- Push button for the top of a robot vacuum. Two identical keys, one turned by 180°, share one pill-shaped opening.
- 200,000 a year; household use, damp fingers.
- Datum: centre of the opening, top of the inner deck (height 0).
- Panel: underside at 2 mm, top at 4 mm, opening 34.4 x 13.4 mm with round ends.
- Deck: a 3.25 mm hole, 8 mm from the centre along the pill.
- Switch below the hole: plunger top at −2.6 mm, stroke 0.25 mm, 1.6 N. It also returns the key.
- The key goes in from above, before the panel, and must not fall out or rattle loose.

Two keys must fill one opening, so each is half of a 34 x 13 mm pill, cut back 0.1 mm at the middle. That leaves 0.2 mm round the edge and between the two.

I mould it in ABS. The key is hollow, with walls of about 1.5 mm, to avoid sink marks on the visible face. A solid stem would still make one: it would be 3 mm of ABS under a face 1.6 mm thick, nearly twice the wall. So the stem is a cross of two ribs 0.9 mm thick, a little over half the face, and 3 mm across so that the hole guides it.

- A flange 1.4 mm wide runs under the panel and keeps the key in. It has 0.25 mm of play to the panel, so the switch is never pressed at rest.
- The foot rests 0.55 mm above the deck. The 0.25 mm stroke ends in the switch before the key lands.
- A 3 mm stem reaches through the deck to the plunger, and the hole guides it.
- The face stands 0.2 mm proud, so a finger finds it.
- The gate is on the hidden flange.

The part in CadQuery (millimetres):

```python
"""Key. One half of the pill, about the pill's middle. Heights count from the floor under the robot: the deck's top, the brief's 0, is at 73.5."""

import cadquery as cq

WALL = 2
DEEP_DRAFT = 0.6
DECK_Z = 71.5
DECK_TOP = DECK_Z + WALL
PANEL_Z = 75.5
PANEL_TOP = 77.5
KEYS_L = 34
KEYS_W = 13
KEY_PITCH = 16
KEY_PLAY = 0.25
KEY_FOOT = DECK_TOP + 0.55
KEY_BOARD_Z = 68.4
KEY_BOARD_T = 1
TACT_H = 1.5


def half_pill(x0, by, z0, z1):
    """The pill's right half from x0 on, its outline moved outward."""
    x, r = (KEYS_L - KEYS_W) / 2, KEYS_W / 2 + by
    return (
        cq.Workplane("XY", origin=(0, 0, z0))
        .moveTo(x0, -r)
        .lineTo(x, -r)
        .threePointArc((x + r, 0), (x, r))
        .lineTo(x0, r)
        .close()
        .extrude(z1 - z0)
    )


flange = PANEL_Z - KEY_PLAY
ceiling = PANEL_TOP - 1.4
key = (
    half_pill(0.1, 1.4, KEY_FOOT, flange)
    .union(half_pill(0.1, 0, flange, PANEL_TOP + 0.2))
    .cut(half_pill(0.1 + 1.5, -1.5, KEY_FOOT, ceiling))
)

# The stem is a cross of two ribs; a solid one would leave a sink mark on the face
stem_l = ceiling - (KEY_BOARD_Z + KEY_BOARD_T + TACT_H)
down = cq.Plane(origin=(KEY_PITCH / 2, 0, ceiling), xDir=(1, 0, 0), normal=(0, 0, -1))
ribs = (
    cq.Workplane(down)
    .rect(4, 0.9)
    .extrude(stem_l, taper=DEEP_DRAFT)
    .union(cq.Workplane(down).rect(0.9, 4).extrude(stem_l, taper=DEEP_DRAFT))
)
# Turned so that the cone's seam falls between the ribs
cone = (
    cq.Workplane(down)
    .circle(1.5)
    .extrude(stem_l, taper=DEEP_DRAFT)
    .rotate((KEY_PITCH / 2, 0, 0), (KEY_PITCH / 2, 0, 1), 45)
)
key = key.union(ribs.intersect(cone))

result = key
```
